The last pinion in a micro servo's gear train drives the output wheel with 47 N at the teeth when the motor stalls, and turns at up to 490 rpm on a fixed, greased 0.98 mm steel pin. It carries a pressed-on driven wheel, 1.15 mm thick, whose underside is the datum for heights. The output wheel has 31 teeth of module 0.3 at 20°, shifted −0.45, 9.63 mm over its tips, with its axis 5.85 mm away and its face from 1.5 to 3.5 mm; the housing closes the space at 3.70 mm, and another pinion on the same pin ends 0.05 mm below the datum. The pin is already standing when the pinion is lowered onto it, upper end first. Yearly need: 5,000.

Tooth load decides this part. At 5.85 mm from 31 teeth it has 8 teeth, shifted +0.45 for thicker roots. I estimate 1,700 MPa on the flanks at stall, to be tested, so it is 16MnCr5, case-hardened.

The blank is hobbed right through. The lowest 1.15 mm of the teeth is turned down to 2.5 mm as a seat for the driven wheel, which stops against the full teeth. The wheel can then grip the flanks and leave the bore unsqueezed.

The 1.0 mm bore runs with 0.02 mm of play and leaves 0.46 mm of wall under the teeth. It is 3.65 mm long, which leaves 0.05 mm below the housing. Pressure on the pin is about 50 / (0.98 × 3.5) = 15 MPa. Chamfers of 0.15 mm on the upper end of bore and teeth lead onto the pin and into mesh, above the output wheel's face.

The part in CadQuery (millimetres):

```python
"""Third pinion."""

import math
import cadquery as cq

Z_DECK = 14.2
MODULE, HOB_TIP_R = 0.3, 0.06
PRESSURE_ANGLE = 20
THIRD_PINION = dict(teeth=8, shift=0.45, outside=3.24, backlash=0, seat=2.5)
THIN_WHEEL, THICK_WHEEL, OUTPUT_T = 0.8, 1.15, 2
WHEEL_GAP = 0.35
END_PLAY = 0.05
CASE_GAP = 0.2
SMALL_LEAD_IN = 0.15
Z_FIRST = Z_DECK + CASE_GAP
Z_SECOND = Z_FIRST + THIN_WHEEL + WHEEL_GAP
Z_THIRD = Z_SECOND + THIN_WHEEL + WHEEL_GAP
Z_OUTPUT = Z_THIRD + THICK_WHEEL + WHEEL_GAP
Z_STOPS = Z_OUTPUT + OUTPUT_T + CASE_GAP
PIN_BORE = 1
THIRD_PINION_L = Z_STOPS - END_PLAY - Z_THIRD


def tan(degrees):
    return math.tan(math.radians(degrees))


def polar(radius, degrees):
    return radius * math.cos(math.radians(degrees)), radius * math.sin(math.radians(degrees))


def root_d(gear):
    return MODULE * (gear["teeth"] - 2.5 + 2 * gear["shift"])


def half_tooth(gear, radius):
    """Half the angle that the hob leaves of a tooth at this radius: involute flank, undercut and root fillet."""
    pitch_r, root_r = MODULE * gear["teeth"] / 2, root_d(gear) / 2
    half = MODULE * (math.pi / 4 + gear["shift"] * tan(PRESSURE_ANGLE)) - gear["backlash"] / 2
    corner = half + (pitch_r - root_r) * tan(PRESSURE_ANGLE) + HOB_TIP_R * tan(45 - PRESSURE_ANGLE / 2)
    # the hob's edge, along the pitch line and from the axis: round corner, then straight flank
    edge = [(corner - u, root_r + HOB_TIP_R - v) for v, u in (polar(HOB_TIP_R, a) for a in range(91 - PRESSURE_ANGLE))]
    edge += [(edge[-1][0] - rise * tan(PRESSURE_ANGLE), edge[-1][1] + rise) for rise in (k * MODULE / 100 for k in range(225))]
    passing = [(u, v, math.sqrt(abs(radius**2 - v**2))) for u, v in edge if v < radius + 1e-9]
    return math.degrees(min(u / pitch_r - abs(math.atan(s / v) - s / pitch_r) for u, v, s in passing))


def tooth_angles(gear):
    """The first tooth lies on +x, unless the gear has a phase."""
    return [gear.get("phase", 0) + 360 * k / gear["teeth"] for k in range(gear["teeth"])]


def teeth(gear):
    tip, root, step = gear["outside"] / 2, root_d(gear) / 2, 360 / gear["teeth"]
    flank = [(r, half_tooth(gear, r)) for r in (root + (tip - root) * (k / 8) ** 2 for k in range(9))]
    at_root, at_tip = flank[0][1], flank[-1][1]
    section = cq.Workplane("XY").moveTo(*polar(root, tooth_angles(gear)[0] - at_root))
    for middle in tooth_angles(gear):
        rising = [polar(r, middle - angle) for r, angle in flank]
        falling = [polar(r, middle + angle) for r, angle in reversed(flank)]
        section = (
            section.spline(rising[1:], includeCurrent=True)
            .threePointArc(polar(tip, middle), falling[0])
            .spline(falling[1:], includeCurrent=True)
            .threePointArc(polar(root, middle + step / 2), polar(root, middle + step - at_root))
        )
    return section.close()


def turn_away(piece, *corners):
    """Takes a ring of this section (radius, z) off the piece."""
    ring = cq.Workplane("XZ").polyline(corners).close().revolve(360, (0, 0, 0), (0, 1, 0))
    return piece.cut(ring)


def tip_chamfer(gear, z, size):
    """The section of a chamfer on the teeth's upper ends at z."""
    tip = gear["outside"] / 2
    return (tip - 2 * size, z + size), (tip + size, z - 2 * size), (tip + size, z + size)


gear = THIRD_PINION
length = THIRD_PINION_L
bore = PIN_BORE
seat_l = THICK_WHEEL

seat, tip = gear["seat"] / 2, gear["outside"] / 2
blank = teeth(gear).extrude(length)
blank = turn_away(blank, (seat - SMALL_LEAD_IN, 0), (2 * tip, 0), (2 * tip, seat_l), (seat, seat_l), (seat, SMALL_LEAD_IN))
blank = turn_away(blank, *tip_chamfer(gear, length, SMALL_LEAD_IN))

result = (
    blank.faces(">Z")
    .workplane(origin=(0, 0, length))
    .cskHole(bore, bore + 2 * SMALL_LEAD_IN, 90)
)
```
